A cargo drone's body has two flat decks 104 mm apart. This is the upper one. Datum: body centre; arms at 0°, 60° and so on, battery bays midway between.

- Arm clamps: M6 bolts at radii 342 ± 6.5 and 553 ± 6.5, 47 mm either side of the arm line; one M5 on the line at 342 and 553.
- Each arm puts up to 14.5 kN of compression into this deck.
- Battery baskets, 277 (tangential) × 165 mm, drop through at radius 422.
- Pack sockets, 66 × 28 mm, at radius 277; M3 screws 74 × 34.
- M5 pillars, across and along each bay axis: (−26, 148), (±64, 246), (±165, 422).
- Side walls: 2 mm, 24 mm tabs at radius 519, offsets 0 and ±190.
- Cover: M4 at radius 181 on bay axes. Tray: M4, 140 × 242.
- Mission equipment: M5 at radii 232, 254, 439 and 460, 15 mm anticlockwise of each arm line, seen from above; with x along the arm at 0°, also M5 at (±491, ±21) and an 18 mm way for leads at (±465, 0).
- The nose is at 90°, and an arrow shows it. Waterproof membranes, stuck on from below, shut the arrow and the M5 holes at 232 and 254.
- Wiring inside radius 110 must be reachable by hand, and fuse screws at radius 161 by key: on bay axes and 10° beside each arm.
- Outdoors; 40 a year.

Over a third of the deck is openings, so what matters is the metal left between them. Neighbouring basket openings, 281 × 168 mm, leave a neck 95 mm wide on each arm line. In 3 mm plate, 14.5 kN across that neck is 14,500 / (95 × 3) = 51 MPa, which 7075-T6 carries easily.

The outline is a hexagon 1,050 mm across flats, with its corners cut 578 mm from the centre, just outside the outer clamps. It is laser-cut, the holes are drilled, and it is painted against the weather.

The M6 clamp holes are only 6.2 mm, because those bolts pass the arm's force into the plate. A 236 mm hatch gives a hand its way to the wiring. The fuse screws lie outside it, so each gets a 13 mm key hole; a wider hatch would take metal from the ring that carries the arms' compression. Holes of 5.4 mm take captive M4 nuts for cover and tray. These are pressed in, and 7075-T6, at about 87 HRB, is too hard for common steel clinch nuts, which are made for sheet up to about 80; order the hardened stainless kind that is made for stainless sheet. An arrow is cut on one bay axis.

The part in CadQuery (millimetres):

```python
"""Top plate."""

import math
import cadquery as cq

ARMS = 6
CLEAR = {3: 3.4, 4: 4.5, 5: 5.5, 6: 6.6}
PLATE_T = 3
BODY_FLAT, BODY_CORNER = 525, 578
BAY_R, BAY_L, BAY_W = 422, 281, 168
HATCH_D, FUSE_WAY = 236, 13  # under the cover: the way to the board and the terminals, and for a key to each fuse
ARROW_R = 223
SPARE_HOLES = [(232, 15), (254, 15), (439, 15), (460, 15)]  # for mission equipment, along each arm
LEAD_WAY, SIDE_HOLES = (465, 18), [(491, -21), (491, 21)]  # and over the left and the right arm
PANEL_R = 519
PANEL_T = 2
PANEL_TABS, PANEL_TAB, CUT_PLAY = (-190, 0, 190), 24, 0.6
CLINCH_HOLE = 5.4
INNER_POST, BASKET_POST = (64, 246), (165, BAY_R)
CENTRE_POST = (150, 100)  # radius and angle; these brace the top plate against the arms' lift, under the cover
CLAMP_R = (342, 553)
CLAMP_BOLTS, ROOT_HOLE = (13, 94), 6.2
SOCKET_R = 277
SOCKET = (66, 28, 50)
SOCKET_SCREWS = (74, 34)
PLUS_R = 110
BRANCH_ANGLE = 10
FUSE_SPAN = 51
TRAY_SCREWS = (140, 242)
COVER_SCREW_R = 181


def polar(r, angle):
    return r * math.cos(math.radians(angle)), r * math.sin(math.radians(angle))


def grid(a, b):
    return [(x * a / 2, y * b / 2) for x in (-1, 1) for y in (-1, 1)]


def round_body(points):
    """The points of one arm or bay, repeated round the body."""
    return [
        polar(math.hypot(x, y), math.degrees(math.atan2(y, x)) + k * 360 / ARMS)
        for k in range(ARMS)
        for x, y in points
    ]


CLAMP_HOLES = [(r + x, y) for r in CLAMP_R for x, y in grid(*CLAMP_BOLTS)]
POSTS = [polar(*CENTRE_POST)] + [(side * x, y) for x, y in (INNER_POST, BASKET_POST) for side in (-1, 1)]
COVER_HOLES = round_body([(0, COVER_SCREW_R)])
CLINCH_HOLES = COVER_HOLES + grid(*TRAY_SCREWS)
FUSE_R = PLUS_R + FUSE_SPAN
ARM_ANGLES, BAY_ANGLES = range(0, 360, 60), range(90, 450, 60)
BRANCH_ANGLES = [a + side * BRANCH_ANGLE for a in ARM_ANGLES for side in (-1, 1)]
FUSE_HOLES = [polar(FUSE_R, a) for a in (*BAY_ANGLES, *BRANCH_ANGLES)]
ARROW = [(0, 14), (-16, -2), (-12, -6), (-2.5, 3.5), (-2.5, -14), (2.5, -14), (2.5, 3.5), (12, -6), (16, -2)]


def bay_cutouts(r, width, length):
    """A rounded rectangle in each bay, width along the radius."""
    return (
        cq.Workplane("XY")
        .polarArray(r, 30, 360, ARMS)
        .rect(width, length)
        .extrude(PLATE_T)
        .edges("|Z")
        .fillet(2)
    )


def plate_outline():
    """What the top and the bottom plate share: outline, bays, tab slots and the holes of clamps and posts."""
    corners = cq.Workplane("XY").polygon(ARMS, 2 * BODY_CORNER, circumscribed=True).extrude(PLATE_T)
    tab_slots = [
        cq.Location((0, 0, 0), (0, 0, 1), a) * cq.Location((PANEL_R, y, 0))
        for a in BAY_ANGLES
        for y in PANEL_TABS
    ]
    return (
        cq.Workplane("XY")
        .polygon(ARMS, 2 * BODY_FLAT, circumscribed=True)
        .extrude(PLATE_T)
        .rotate((0, 0, 0), (0, 0, 1), 30)
        .intersect(corners)
        .edges("|Z")
        .fillet(10)
        .cut(bay_cutouts(BAY_R, BAY_W, BAY_L))
        .pushPoints(tab_slots)
        .rect(PANEL_T + CUT_PLAY, PANEL_TAB + CUT_PLAY)
        .cutBlind(PLATE_T)
        .pushPoints(round_body(CLAMP_HOLES))
        .circle(ROOT_HOLE / 2)
        .cutBlind(PLATE_T)
        .pushPoints(round_body(POSTS + [(r, 0) for r in CLAMP_R]))
        .circle(CLEAR[5] / 2)
        .cutBlind(PLATE_T)
    )


plate = (
    plate_outline()
    .pushPoints([(0, 0)])
    .circle(HATCH_D / 2)
    .cutBlind(PLATE_T)
    .pushPoints(FUSE_HOLES)
    .circle(FUSE_WAY / 2)
    .cutBlind(PLATE_T)
    .cut(bay_cutouts(SOCKET_R, SOCKET[1] + CUT_PLAY, SOCKET[0] + CUT_PLAY))
    .pushPoints(round_body([(x, SOCKET_R + y) for x, y in grid(*SOCKET_SCREWS)]))
    .circle(CLEAR[3] / 2)
    .cutBlind(PLATE_T)
    .pushPoints(round_body(SPARE_HOLES) + [(side * x, y) for x, y in SIDE_HOLES for side in (-1, 1)])
    .circle(CLEAR[5] / 2)
    .cutBlind(PLATE_T)
    .pushPoints([(-LEAD_WAY[0], 0), (LEAD_WAY[0], 0)])
    .circle(LEAD_WAY[1] / 2)
    .cutBlind(PLATE_T)
    .pushPoints(CLINCH_HOLES)
    .circle(CLINCH_HOLE / 2)
    .cutBlind(PLATE_T)
    .polyline([(x, ARROW_R + y) for x, y in ARROW])  # points to the nose
    .close()
    .cutBlind(PLATE_T)
)

result = plate
```
